The operator of a walk-behind tug sets speed and direction with a thumb lever that swings 35° either way about a cross shaft, against a centring torque of 0.14 N·m at the centre and 0.215 N·m at full swing, and must be reachable by the thumb from either side of the grip. From the handle's mid-plane, the shaft is an 8 mm hexagon ending at 56 mm; the head's side is at 44 mm with a 16.4 mm bearing bore, and other parts fill the shaft up to 29.7 mm; a 30 mm round grip ends at 52 mm on the same axis, with an 18 mm bore open to 62.4 mm and a fixed lip, 9 to 14.5 mm in radius and 140° wide below the shaft, that reaches back into the head. The belly pad round the head's end reaches out to 48 mm and, pushed in, comes within 47 mm of the shaft's axis. It is used outdoors, by gloved hands, at 120 a year.

The grip ends exactly where the lever turns, so the lever has to pass round it. I make it a crescent of 230° about the grip, with a thumb pad closing each end. A small rib, 1.5 mm proud at mid-arc, lets the thumb feel the centre. The crescent's outer radius is 46 mm, which leaves 1 mm to the belly pad when that is pushed in.

Such a shape would need a costly mould, which 120 a year can't repay. It is laser-sintered in PA12, which also needs no draft.

The hub is 16 mm across and runs from 30 to 62 mm, turning in the head's bore. Its hexagon is 8.2 mm across flats and grips 26 mm of the shaft. A 6 mm web joins hub and crescent, 0.5 mm off the head's side.

The fixed lip passes through that web. Its window spans 220°: the lip's 140°, 35° of swing each way, and 5° to spare at each end. Thumb force at 40 mm radius is only 0.14 / 0.04 = 3.5 N at the centre, and 0.215 / 0.04 = 5.4 N at full swing.

The model, in CadQuery:

```python
"""Far lever."""

import math
import cadquery as cq

PRINT_PLAY = 0.3
LIP_R = 14.5
LIP_SPREAD = 140
LEVER_SWING = 35
LEVER_ARC = (-48, 182)
LEVER_HUB, LEVER_IN, LEVER_WEB, LEVER_OUT = 16, 30, (44.5, 50.5), 62  # hub's diameter; y of its inner end, web and outer end
LEVER_SECTION = [(19, 44.5), (46, 44.5, 2), (45, 76, 5), (33, 76, 4), (27, 58, 10), (19, 50.5)]  # radius, y
LEVER_RIB, LEVER_RIB_ARC = [(40, 54), (42, 77.5, 2), (32, 77.5, 4), (24, 54)], 6  # the thumb feels the crescent's middle by it
SHAFT_AF, SHAFT_HALF = 8, 56


def outline(points):
    """A polygon; a third number rounds its corner."""
    corners = [p[:2] for p in points]
    sketch = cq.Sketch().polygon(corners + corners[:1])
    for p in points:
        if len(p) > 2:
            corner = cq.selectors.NearestToPointSelector((p[0], p[1], 0))
            sketch = sketch.reset().vertices(corner).fillet(p[2])
    return sketch.reset()


def turn(body, angle):
    """Turns a body about the levers' axis, from x towards z."""
    return body.rotate((0, 0, 0), (0, -1, 0), angle)


def arc(points, start, spread):
    """A section revolved about the levers' axis."""
    body = cq.Workplane("XY").placeSketch(outline(points)).revolve(spread, (0, 0, 0), (0, -1, 0))
    return turn(body, start)


def rod(d, start, end):
    return cq.Workplane("XZ", origin=(0, start, 0)).circle(d / 2).extrude(start - end)


def sector(r, spread, start, end):
    """A sector that hangs under the levers' axis."""
    half = math.radians(spread / 2)
    x, z = r * math.sin(half), -r * math.cos(half)
    return (
        cq.Workplane("XZ", origin=(0, start, 0))
        .moveTo(0, 0)
        .lineTo(-x, z)
        .threePointArc((0, -r), (x, z))
        .close()
        .extrude(start - end)
    )


def hexagon(across):
    return cq.Workplane("XZ").polygon(6, across / math.cos(math.radians(30)))


def make_far_lever():
    """A crescent over the grip, for the thumb on either side of it. Its axis is y."""
    first, last = LEVER_ARC
    part = arc(LEVER_SECTION, first, last - first)
    part = part.union(arc(LEVER_RIB, (first + last - LEVER_RIB_ARC) / 2, LEVER_RIB_ARC))
    inner, outer, top = LEVER_SECTION[0][0], LEVER_SECTION[1][0], LEVER_SECTION[2][1]
    for angle, reach in ((first, 12), (last, 14)):  # the thumb pads that close its ends
        pad = (
            cq.Workplane("XZ", origin=(0, LEVER_WEB[0], 0))
            .center((inner + outer) / 2 + 2, 0)
            .ellipse(reach - 1, reach - 3)
            .extrude(LEVER_WEB[0] - top + 1)
            .faces(">Y")
            .edges()
            .fillet(4)
        )
        part = part.union(turn(pad, angle))
    part = part.union(rod(2 * inner + 4, *LEVER_WEB))
    part = part.cut(sector(LIP_R + 1, LIP_SPREAD + 2 * LEVER_SWING + 10, *LEVER_WEB))  # the window for the grip's lip
    part = part.union(rod(LEVER_HUB, LEVER_IN, LEVER_OUT))
    return part.cut(hexagon(SHAFT_AF + 0.2).extrude(-SHAFT_HALF - PRINT_PLAY))


result = make_far_lever()
```
